The top of a moving work table: it carries a nest, four clamps and a work stop. Datum: the nest's centre, x across, y to the back.

- Two walls below, with M5 threads at x ±60, y ±124.
- Nest: a disc 250 across on top, with a 29.8 spigot 5 long and three M5 screws evenly spaced on a 60 radius, one of them straight behind the centre.
- Clamp cylinders: below, at x and y ±110. Each has a 16 neck that comes up through the plate and two M4 threads, 12 off in x and y, on the diagonal from front right to rear left. Its arm presses the work down with up to 140 N, 38 nearer the centre in x and y, and the cylinder pushes up on the plate as hard.
- Work stop: M3 screws at x -10 and 26, y -158.
- Work up to 80 N; a crash of the head adds 335 N at the centre. The table accelerates at 3.5 m/s², so mass counts.
- Operators take the work out by hand from both sides.
- 300 a year.

Mass counts on a table that accelerates at 3.5 m/s². In phenolic laminate this plate weighs about 1.6 kg; aluminium would double that. At 12 thick, 415 N at the middle of the 248 span gives 415 x 248 / 4 = 25,700 N mm. The two clamps at each end add 2 x 140 x 38 = 10,600 N mm. On the 160 left beside the spigot's bore the sum of 36,300 N mm is about 9.5 MPa, low for the laminate.

The outline is 290 wide and runs from y -165 to 214, round all four clamps. A notch at each side cuts in to x ±95, so fingers have room around the nest's rim.

The clamp necks get 16.5 holes and the nest's spigot a 30 bore. Screws for clamps and walls are countersunk, so the top stays flat. Nest and stop screw into threads in the plate. Two slots of 50 x 12 lie near the rear edge. It is milled and tapped from sheet, and the laminate needs no coating.

CAD program (CadQuery, mm):

```python
"""Fixture plate; z counts from the underside of the fixture's base, 94.5 below this plate."""

import cadquery as cq


def pm(half, middle=0):
    return (middle - half, middle + half)


CLEAR = {4: 4.5, 5: 5.5}
SHELL = 2
DECK_Z = 196
PAD_T = 2.5
BED_T = 8
SEAT_H = 44
BED_Z = DECK_Z - SHELL + PAD_T + BED_T
TABLE_Z = BED_Z + SEAT_H
FIXTURE_X = 145
FIXTURE_Y = 165
TOP_Z = 343 - TABLE_Z
TOP_T = 12
TOP_BACK = 214
TOP_FACE = TOP_Z + TOP_T
NOTCH_X, NOTCH_Y = 95, (-90, 20)
WALL_Y = pm(124)
WALL_SCREW_X = pm(60)
CLAMP_XY = 110
CLAMP_SCREWS = [(-12, 12), (12, -12)]
NEST_SPIGOT = 30
STOP_AT, STOP_SCREW_X = (8, -158), pm(18)


def mirrored(half):
    return half + [(-p[0], *p[1:]) for p in reversed(half)]


# x, y and corner radius
half = [
    (FIXTURE_X, -FIXTURE_Y, 4),
    (FIXTURE_X, NOTCH_Y[0], 8),
    (NOTCH_X, NOTCH_Y[0], 15),
    (NOTCH_X, NOTCH_Y[1], 15),
    (FIXTURE_X, NOTCH_Y[1], 8),
    (FIXTURE_X, TOP_BACK, 4),
]
corners = mirrored(half)

plate = (
    cq.Workplane("XY", origin=(0, 0, TOP_Z))
    .polyline([(x, y) for x, y, r in corners])
    .close()
    .extrude(TOP_T)
)
for x, y, r in corners:
    corner = cq.selectors.NearestToPointSelector((x, y, TOP_Z + TOP_T / 2))
    plate = plate.edges("|Z").edges(corner).fillet(r)

clamps = [(x, y) for y in pm(CLAMP_XY) for x in pm(CLAMP_XY)]

plate = (
    plate.faces(">Z")
    .workplane(origin=(0, 0, TOP_FACE))
    .pushPoints(clamps)
    .hole(16.5)
    .pushPoints([(x + dx, y + dy) for x, y in clamps for dx, dy in CLAMP_SCREWS])
    .cskHole(CLEAR[4], 2.24 * 4, 90)
    .pushPoints([(x, y) for x in WALL_SCREW_X for y in WALL_Y])
    .cskHole(CLEAR[5], 2.24 * 5, 90)
    .pushPoints([(0, 0)])
    .hole(NEST_SPIGOT)
    .polarArray(60, 90, 360, 3)
    .hole(5)
    .pushPoints([(STOP_AT[0] + x, STOP_AT[1]) for x in STOP_SCREW_X])
    .hole(3)
    .pushPoints([(x, 168) for x in pm(CLAMP_XY - 5)])
    .slot2D(50, 12, 90)
    .cutThruAll()
)

result = plate
```
